A prosthetic foot made of flat metal plates has to wear a right sports shoe, size EU 43. Without a filler its toe box would collapse and the laces would have nothing to draw against. Design that filler for the front of the foot. The foot's own plate takes the push-off load.

You get the shoe's inner surface as a file. Heights are from the floor and lengths forward from the shank's axis, in mm. The sole plate's top is at 44, and its front edge is 182 forward. Two M4 screws come up through it 160 forward, at 22 to the outer side and 20 to the inner. Two upright cheeks, with outer faces 30.5 either side of the middle, reach 140 forward. Support the forefoot's sides back to about 100. It comes off at every service, three sets are built a year, and grams at the toes count double in swing.

The outside has to follow a free-form shoe, and three a year can't pay for a mould. Sintered PA12 takes the shape straight from the file and is tough enough to flex with the laces.

I set the surface 0.3 inside the shoe's lining, so the shoe slides on, and hollow it to a 2.5 wall to save mass at the toes. The underside stays open. Loose powder falls out there, and the sole plate closes it up to its front edge. The shell reaches 213 forward, so its foremost 31 stay open over the shoe's insole.

Two bosses, 11 across, run up inside to the roof above the screws. Each has a hole 5 across and 7 deep for a metal M4 insert, since threads cut in nylon wouldn't last through repeated service. From 141 forward back to 100, a gap 62 wide lets the cheeks in with 0.5 to spare each side. The two flanks left beside it are what the laces pull against.

The model, in CadQuery:

```python
"""Toe shell."""

from math import atan2, cos, hypot, pi, sin
import cadquery as cq

CHEEK_IN = 25.5
CHEEK_T = 5
CHEEK_OUT = CHEEK_IN + CHEEK_T
INSOLE_Z = 39
SOLE_T = 5
SHELL_PLAY = 0.3
SHELL_WALL = 2.5
TOE_SHELL_BACK = -100
TOE_SHELL_THROAT = -141
TOE_SCREWS = [(-22, -160), (20, -160)]
INSERT = (5, 6)
SHELL_BOSS_D = 11
SHOE_ROWS = [(-216, -6, 6, 48), (-213, -6, 14, 54), (-205, -5, 25, 60), (-190, -3, 35, 65), (-165, -2, 44, 71), (-135, -1, 48, 88), (-110, -1, 48, 112),
             (-85, 0, 46, 136), (-50, 0, 44, 150), (0, 0, 43, 152), (25, 0, 42, 148), (45, 0, 36, 136), (58, 0, 24, 118), (64, 0, 9, 98)]
MESH_T = 2.5
SHOE_FULLNESS = 2.7


def between(rows, count=26):
    """Rows on a curve through the given ones that never overshoots them, closer together toward both ends."""
    steps = [hypot(b[0] - a[0], b[2] - a[2]) for a, b in zip(rows, rows[1:])]
    rates = [[(v - u) / h for u, v in zip(a, b)] for a, b, h in zip(rows, rows[1:], steps)]
    slopes = [rates[0], *([2 * p * q / (p + q) if p * q > 0 else 0 for p, q in zip(a, b)] for a, b in zip(rates, rates[1:])), rates[-1]]
    out = []
    for i in range(count):
        s, k = i * sum(steps) / (count - 1), 0
        while k < len(steps) - 1 and s > steps[k]:
            s, k = s - steps[k], k + 1
        t, h = s / steps[k], steps[k]
        out.append([(1 + 2 * t) * (1 - t) ** 2 * a + t * (1 - t) ** 2 * h * p + t * t * (3 - 2 * t) * b + t * t * (t - 1) * h * q
                    for a, b, p, q in zip(rows[k], rows[k + 1], slopes[k], slopes[k + 1])])
    return out


def arches(rows, fullness):
    """A smooth solid along y through arches (y, centre x, half width, crown z, foot z)."""
    wires = []
    for y, x, half, crown, foot in rows:
        angles = [pi * (k / 16 + sin(4 * pi * k / 16) * -0.03) for k in range(17)]
        reach = [(abs(cos(a)) ** fullness + abs(sin(a)) ** fullness) ** (-1 / fullness) for a in angles]
        points = [cq.Vector(x + half * r * cos(a), y, foot + (crown - foot) * r * sin(a)) for a, r in zip(angles, reach)]
        wires.append(cq.Wire.assembleEdges([cq.Edge.makeSpline(points, parameters=angles), cq.Edge.makeLine(points[-1], points[0])]))
    return cq.Workplane(obj=cq.Solid.makeLoft(wires))


def upper_form(grow):
    """The shoe's upper, grown or shrunk by a thickness."""
    rows = between(SHOE_ROWS)
    grown = []
    for before, (y, x, half, top), after in zip(rows[:1] + rows, rows, rows[1:] + rows[-1:]):
        way = atan2(after[2] - before[2], after[0] - before[0])
        rise = (after[3] - before[3]) / (after[0] - before[0])
        grown.append((y - grow * sin(way), x, half + grow * cos(way), top + grow * min(hypot(1, rise * cos(way) ** 2), 1.5), 20 - abs(grow)))
    return arches(grown, SHOE_FULLNESS)


SHELL_Z = INSOLE_Z + SOLE_T

bosses = cq.Workplane("XY").pushPoints(TOE_SCREWS).circle(SHELL_BOSS_D / 2).extrude(100)
hollow = upper_form(-MESH_T - SHELL_PLAY - SHELL_WALL).cut(bosses)

toe = cq.Workplane("XY", origin=(-70, -250, SHELL_Z)).box(140, TOE_SHELL_BACK + 250, 100, centered=False)
throat = (
    cq.Workplane("XY", origin=(-CHEEK_OUT - 0.5, TOE_SHELL_THROAT, SHELL_Z))
    .box(2 * CHEEK_OUT + 1, -TOE_SHELL_THROAT, 100, centered=False)
    .edges("|Z")
    .fillet(1)
)
inserts = (
    cq.Workplane("XY", origin=(0, 0, SHELL_Z))
    .pushPoints(TOE_SCREWS)
    .circle(INSERT[0] / 2)
    .extrude(INSERT[1] + 1)
)

result = (
    upper_form(-MESH_T - SHELL_PLAY)
    .cut(hollow)
    .intersect(toe)
    .cut(throat)
    .cut(inserts)
)
```
